The rope that draws in a telescopic boom ends on a plate under the boom's housing. One of these parts on each side joins that plate to the housing.

- Datum: the boom's centreline, the rope anchor's middle, and the underside of the housing's 5 mm floor. x runs outward, y rearward.
- The floor has an opening out to x = 80, from y = -30 to 240; its rubber trim reaches x = 86. The housing's side wall ends at x = 200.
- A cross plate of the frame stands at y = -65.
- The anchor plate is 12 mm thick, with its top 15 mm below the floor. Two M10 × 25 bolts come up through it on each side, at x = 120, y = ±40.
- The rope pulls rearward with up to 9 kN, 35 mm above the plate's top; each side takes half.
- 120 a year.

Half the rope's pull, 4.5 kN, must pass from two bolts into the housing, beside a hole in a floor only 5 mm thick. The rail is therefore a solid S355 plate, 15 mm thick to fill the space above the anchor plate. It is laser-cut, tapped and welded under the floor.

It starts at x = 100, clear of the trim, and runs out to x = 200, so the pull reaches the side wall as well as the thin floor. Forward there is room for 65 mm only, and the rail stops at 62 mm. Rearward it is free and runs to 108 mm, which lengthens the weld.

The M10 threads go right through. Of each 25 mm bolt, 13 mm engages.

The part in FreeCAD (millimetres):

```python
"""Anchor rail. Under the housing's floor, from the anchor's bolts out to the side wall.

z = 0 is the middle of the rail's thickness, 7.5 below the floor's underside."""

import FreeCAD as App
import Part
from FreeCAD import Vector

HOUSING_HALF = 200
FLOOR_Z = 900
ANCHOR_BOLT = (120, 40)
ANCHOR_Z = 885


def rect(u0, v0, u1, v1, radius, z0, height):
    """A block over the rectangle, its upright edges rounded."""
    block = Part.makeBox(u1 - u0, v1 - v0, height, Vector(u0, v0, z0))
    upright = [e for e in block.Edges if e.BoundBox.ZLength > height / 2]
    return block.makeFillet(radius, upright)


def holes(d, z0, height, *centres):
    return [Part.makeCylinder(d / 2, height + 2, Vector(u, v, z0 - 1)) for u, v in centres]


x, y = ANCHOR_BOLT
thickness = FLOOR_Z - ANCHOR_Z
part = rect(x - 20, -62, HOUSING_HALF, 108, 5, -thickness / 2, thickness)
part = part.cut(holes(10, -thickness / 2, thickness, (x, -y), (x, y)))

result = part
Part.show(result)
```
